Four a year of a mount that holds a gear motor through a plate and carries its belt pulley's bearing. Heights are from the plate's outer face, outward.

- Plate: opening 50.6 mm wide and, along the belt, 54.6 mm long; two M5 threads 12 mm beyond the motor's axis, away from the driven axle, and 33 mm to either side. The motor must shift 2 mm either way along the belt.
- Gearhead: 42 mm body, front face at +18, pilot 25 x 2.5 mm, four M4 threads on a 35 mm circle.
- A 50 mm tube with 1.5 mm wall covers the motor and is pressed endwise against the mount at 0.
- Bearing 25 x 37 x 7 mm from +32.5 to +39.5. Its outer ring turns with the pulley, whose back is at +27.
- A 20 mm hub reaches in through the bearing to the gearhead's shaft.
- Load on the bearing: about 510 N at the peak. Dry, indoors.

The gearhead's shaft must run in line with a bearing that sits beyond it, so both seats belong in one turned piece. I make it from 6061-T6 bar as a cup with a spigot.

The cup is 50 mm outside and 42.4 mm inside, and its 6 mm end wall takes the gearhead's face. A 25.04 mm seat centres the pilot closely. The spigot is 24.98 mm, so the bearing's still inner ring can float, and its 21 mm bore clears the hub. With the bearing's middle 12 mm from the wall, 510 N x 12 mm / 770 mm3 gives 8 MPa.

At the plate a 6 mm flange is milled to two ears with 5.5 mm slots, 4 mm between centres, which give the belt its 2 mm either way. A 46.8 mm lip, 3 mm long, centres the motor's tube. Four 4.5 mm holes pass the gearhead's screws.

The part in build123d (millimetres):

```python
"""Motor nose. Carries the track motor, and the pulley's bearing on its spigot; the motor's tube passes through the side plate."""

from collections import namedtuple
from math import asin, cos, degrees, radians, sin
from build123d import *

EDGE = 0.5  # lead-in chamfer
PULLEY_W = 20
PULLEY_MOUTH = 2.5
PULLEY_WEB = 4.5
PINION_HUB_D = 20
SIDE_PLATE_V, SIDE_PLATE_T = 232, 6
SIDE_FACE_V = SIDE_PLATE_V + SIDE_PLATE_T
SPIGOT_PLAY = 0.04
PULLEY_GAP, PLANE_STEP = 3, 24
PINION_V = SIDE_FACE_V + PULLEY_GAP
TRACK_PULLEY_V = PINION_V + PLANE_STEP
MOTOR_D = 42
MOTOR_PILOT = 25
MOTOR_BOLTS = 35
TUBE_D = 50
TUBE_WALL = 1.5
TUBE_SPIGOT_D = TUBE_D - 2 * TUBE_WALL - 0.2
TUBE_SPIGOT = 3
TAKE_UP = 2  # either way
NOSE_WALL, NOSE_FLANGE, NOSE_FLANGE_D, NOSE_EAR_R, NOSE_EARS = 6, 6, 54, 8, ((12, 33), (12, -33))  # the track motor's, on the side plate's outer face
SLIDE_BORE = PINION_HUB_D + 1
Bearing = namedtuple("Bearing", "bore outside width ring seat")
PINION_BEARING = Bearing(25, 37, 7, 28.8, 36.98)
PULLEY_WEB_V = TRACK_PULLEY_V + PULLEY_W - PULLEY_MOUTH - PULLEY_WEB
PULLEY_BEARING_V = PULLEY_WEB_V - EDGE - PINION_BEARING.width  # the bearing lies under the belt of the motor's pulley
CLEAR = {3: 3.4, 4: 4.5, 5: 5.5, 6: 6.6}
UP = (Align.CENTER, Align.CENTER, Align.MIN)


def ring(diameter, count, start=0, centre=(0, 0)):
    """The points of a bolt circle."""
    angles = [radians(start + 360 * k / count) for k in range(count)]
    return [(centre[0] + diameter / 2 * cos(a), centre[1] + diameter / 2 * sin(a)) for a in angles]


def hull(circles):
    """The face inside a band drawn anticlockwise round circles (centre, radius)."""
    normals = []
    for (a, ra), (b, rb) in zip(circles, circles[1:] + circles[:1]):
        step = Vector(b) - Vector(a)
        normals.append(step.normalized().rotate(Axis.Z, degrees(asin((ra - rb) / step.length)) - 90))
    edges = []
    for k, (centre, r) in enumerate(circles):
        after, r_after = circles[(k + 1) % len(circles)]
        start, end = Vector(centre) + normals[k - 1] * r, Vector(centre) + normals[k] * r
        edges.append(Edge.make_tangent_arc(start, normals[k - 1].rotate(Axis.Z, 90), end))
        edges.append(Edge.make_line(end, Vector(after) + normals[k] * r_after))
    return Face(Wire(edges))


def boss(diameter, start, end, mode=Mode.ADD):
    with Locations((0, 0, start)):
        Cylinder(diameter / 2, end - start, align=UP, mode=mode)


def bore(diameter, start, end):
    boss(diameter, start, end, Mode.SUBTRACT)


def rims(part, *circles):
    """The round edges (diameter, z) about the piece's axis."""
    return [edge for edge in part.edges().filter_by(GeomType.CIRCLE) for d, z in circles
            if abs(edge.radius - d / 2) < 1e-3 and (edge.arc_center - Vector(0, 0, z)).length < 1e-3]


MOTOR_SEAT = MOTOR_D + 0.4
GEARHEAD_SCREWS = ring(MOTOR_BOLTS, 4, 45)


def nose_outline():
    middle = ((0, 0), NOSE_FLANGE_D / 2)
    return hull([middle, (NOSE_EARS[0], NOSE_EAR_R), middle, (NOSE_EARS[1], NOSE_EAR_R)])


def nose_slots():
    with BuildSketch() as slots:
        with Locations(*NOSE_EARS):
            SlotCenterToCenter(2 * TAKE_UP, CLEAR[5])
    return slots.sketch


slots, face, pilot = nose_slots(), PLANE_STEP - NOSE_WALL, MOTOR_PILOT + SPIGOT_PLAY
spigot, end = PINION_BEARING.bore - 0.02, PULLEY_BEARING_V + PINION_BEARING.width - SIDE_FACE_V
with BuildPart() as part:
    extrude(nose_outline(), amount=NOSE_FLANGE)
    boss(TUBE_D, NOSE_FLANGE, PLANE_STEP)
    boss(spigot, PLANE_STEP, end)  # 6805, g6: the inner ring stands still and floats
    boss(TUBE_SPIGOT_D, -TUBE_SPIGOT, 0)
    bore(MOTOR_SEAT, -TUBE_SPIGOT, face)
    bore(pilot, face, face + TUBE_SPIGOT)  # holds the gearhead's shaft in line with the bearing
    bore(SLIDE_BORE, face, end)
    chamfer(rims(part, (spigot, end), (SLIDE_BORE, end), (TUBE_D, PLANE_STEP), (TUBE_SPIGOT_D, -TUBE_SPIGOT), (MOTOR_SEAT, -TUBE_SPIGOT), (pilot, face)), EDGE)
    extrude(slots, amount=NOSE_FLANGE, mode=Mode.SUBTRACT)
    with Locations(*GEARHEAD_SCREWS):
        Hole(CLEAR[4] / 2)

result = part.part
```
